- Covers the shoulder drive and electronics on the outside of an exoskeleton's upper arm. It should fit both arms; 40 a year.
- Datum: shoulder centre; x down the limb, z outward, y across.
- Carrier plate: outer face z 111.5, with ribs to z 124 and y ±27, as far as x 225; beside the drive, from x 20 to 46, they widen to y ±35.5. M3 threads in the ribs' flanks at x 54, 131 and 172, z 118.
- Drive on the z axis: 80 mm across; with its cables it reaches z 199. M3 threads in its sides at y ±40, z 124.
- Driver boards: two on the ribs, x 57 to 204, y ±27. Their cables reach z 190 as far as x 91 and z 165 further down.
- Elbow cover: a neck 66 mm wide, top at z 173.5, slides in from below. Its upper end stands between x 165 and 215; below z 124 its sides start only between x 194.5 and 244.5. A drum follows it, whose edge comes up to x 251.5.
- Elbow slide: moves with the elbow cover. Its lips, out to y ±33 and up to z 111.5, have their full width from x 93 (shortest arm) or 143 (longest). Its side ribs, out to y ±30.5 and up to z 115, start at x 180 or 230.
- No gap may open at any length.
- Doors limit everything to z 245.

The elbow cover has to telescope into this one over 50 mm, so the inside must be smooth and the mouth placed with care. I print it in PA12, which needs no mould and takes paint.

A drum of 43.5 mm radius encloses the drive with 1 mm of air and ends at z 202. From it a round-shouldered channel runs down the limb and gets lower, from 197 to about 178 mm. The wall is 2.5 mm. At the mouth the neck has 1 mm of play each side.

The mouth slants from x 248 at the plate to x 227 at the top. With the longest arm the neck is still covered by 12 mm there, and with the shortest the elbow drum stays 3.5 mm off the lower edge.

With the longest arm the elbow cover's sides start at x 244.5 below z 124, and the mouth covers them by 2.6 to 3.5 mm. If it ended 6 mm further up the limb, a slit of 2.5 to 3.4 mm would open on each side.

Toward the patient, a plain wall would leave a slot 7 to 8.5 mm wide on each side between the ribs and itself, with the longest arm as far as x 143. So each lower edge has a lip from z 112 to 114. It reaches in to 0.5 mm from the ribs, follows them where they widen beside the drive, and ends at x 176, 4 mm short of the slide's side ribs. The cover goes on with the arm at least 15 mm longer than its shortest, so that lips and screw bosses pass the neck's end.

Two M3 screws go into the drive's housing and six into the ribs. The shape is symmetrical about the limb, so one cover fits left and right.

CAD program (FreeCAD, mm):

```python
"""Upper arm cover."""

import math
import FreeCAD as App
import Part
from FreeCAD import Vector

J5_R = 104
WALL = 2.5
PLATE_T, PLATE_GAP = 7, 0.5
UPPER_HALF = 27
UPPER_SCREWS = (54, 131, 172)
UPPER_SCREW_Z = 118
ARM_DRUM_R = 43.5
SHOULDER_DRUM_END = 202
UPPER_ROWS = [(0, 197, 40, 22), (50, 196, 38, 24), (104, 191, 37, 26), (154, 183, 36.5, 26), (205, 178, 36.5, 26), (250, 177, 36.5, 26)]  # along, height, half width, corner
SEAM = [(248, 111), (244, 140), (227, 178)]
RIB_LIP, RIB_LIP_T = [(14.2, 44.5), (46.2, 27.5, 9.5), (176, 27.5), (176, 44.5)], 2  # closes the slot beside a rib, 0.5 off it, and ends short of the elbow slide's side ribs
COVER_SCREW_Z = 20
LARGE_OD = 80
CLEAR = {2: 2.4, 2.5: 2.9, 3: 3.4, 4: 4.5, 5: 5.5, 6: 6.6, 8: 9, 10: 11}
COVER_SEAT = 1.5

X, Y, Z = Vector(1, 0, 0), Vector(0, 1, 0), Vector(0, 0, 1)


def outline(points, origin, u, v):
    """A wire through corners; a third number rounds the corner."""
    corners = [origin + u * p[0] + v * p[1] for p in points]
    count = len(corners)
    starts, ends, arcs = [], [], []
    for i, corner in enumerate(corners):
        start, end, arc = corner, corner, None
        if len(points[i]) > 2:
            radius = points[i][2]
            back = (corners[i - 1] - corner).normalize()
            ahead = (corners[(i + 1) % count] - corner).normalize()
            half = back.getAngle(ahead) / 2
            start = corner + back * (radius / math.tan(half))
            end = corner + ahead * (radius / math.tan(half))
            middle = corner + (back + ahead).normalize() * (radius / math.sin(half) - radius)
            arc = Part.Arc(start, middle, end).toShape()
        starts.append(start)
        ends.append(end)
        arcs.append(arc)
    edges = []
    for i in range(count):
        if arcs[i]:
            edges.append(arcs[i])
        edges.append(Part.LineSegment(ends[i], starts[(i + 1) % count]).toShape())
    return Part.Wire(edges)


def arch(x, low, high, half, corner):
    """The section of a limb's cover at x: open toward the patient, round-shouldered outside."""
    return outline([(-half, low), (half, low), (half, high, corner), (-half, high, corner)], Vector(x, 0, 0), Y, Z)


def drum(radius, low, high, edge):
    """A can about z, its far edge rounded."""
    can = Part.makeCylinder(radius, high - low, Vector(0, 0, low))
    return can.makeFillet(edge, [e for e in can.Edges if e.CenterOfMass.z > high - 0.01])


def cover_screws(cover, places, skin, reach=16):
    """Bosses from the skin down to what the cover is screwed to, counterbored for M3 button heads."""
    bosses = [skin.common(Part.makeCylinder(4.5, reach, at, way)) for at, way in places]
    holes = []
    for at, way in places:
        holes.append(Part.makeCylinder(6.2 / 2, reach, at + way * COVER_SEAT, way))
        holes.append(Part.makeCylinder(CLEAR[3] / 2, COVER_SEAT + 1, at - way, way))
    cover = cover.fuse(bosses)
    for hole in holes:
        cover = cover.cut(hole)
    return cover


UPPER_IN = J5_R + PLATE_GAP
UPPER_OUT = UPPER_IN + PLATE_T


def edge_screws(xs, half, z):
    return [(Vector(x, j * half, z), Vector(0, j, 0)) for j in (-1, 1) for x in xs]


def upper_body(inset):
    # both run on below the cover's rim
    limb = Part.makeLoft([arch(x, UPPER_IN, high - inset, half - inset, corner - inset) for x, high, half, corner in UPPER_ROWS], True, False, False, 8)
    body = limb.fuse(drum(ARM_DRUM_R - inset, J5_R, SHOULDER_DRUM_END - inset, 18 - inset))
    if not inset:
        body = body.cut(Part.makeBox(320, 100, 20, Vector(-50, -50, UPPER_OUT + 0.5 - 20)))
        body = body.makeFillet(14, [e for e in body.Edges if isinstance(e.Curve, Part.BSplineCurve) and 0 < e.CenterOfMass.x < 46])
    else:  # the hollow leaves a lip standing beside each rib
        for side in (-1, 1):
            lip = Part.Face(outline(RIB_LIP, Vector(0, 0, UPPER_OUT), X, Y * side))
            body = body.cut(lip.extrude(Vector(0, 0, 0.5 + RIB_LIP_T)))
    return body


def make_upper_arm_cover():
    skin = upper_body(0)
    cover = skin.cut(upper_body(WALL))
    # the slanting mouth, in which the elbow cover slides
    seam = [Vector(x, -60, z) for x, z in SEAM]
    mouth = Part.Arc(*seam).toShape()
    rest = Part.makePolygon([seam[2], Vector(SEAM[2][0], -60, 200), Vector(300, -60, 200), Vector(300, -60, 100), Vector(SEAM[0][0], -60, 100), seam[0]])
    cover = cover.cut(Part.Face(Part.Wire([mouth] + rest.Edges)).extrude(Vector(0, 120, 0)))
    places = edge_screws((0,), LARGE_OD / 2, J5_R + COVER_SCREW_Z) + edge_screws(UPPER_SCREWS, UPPER_HALF, UPPER_SCREW_Z)
    return cover_screws(cover, places, skin)


result = make_upper_arm_cover()
Part.show(result)
```
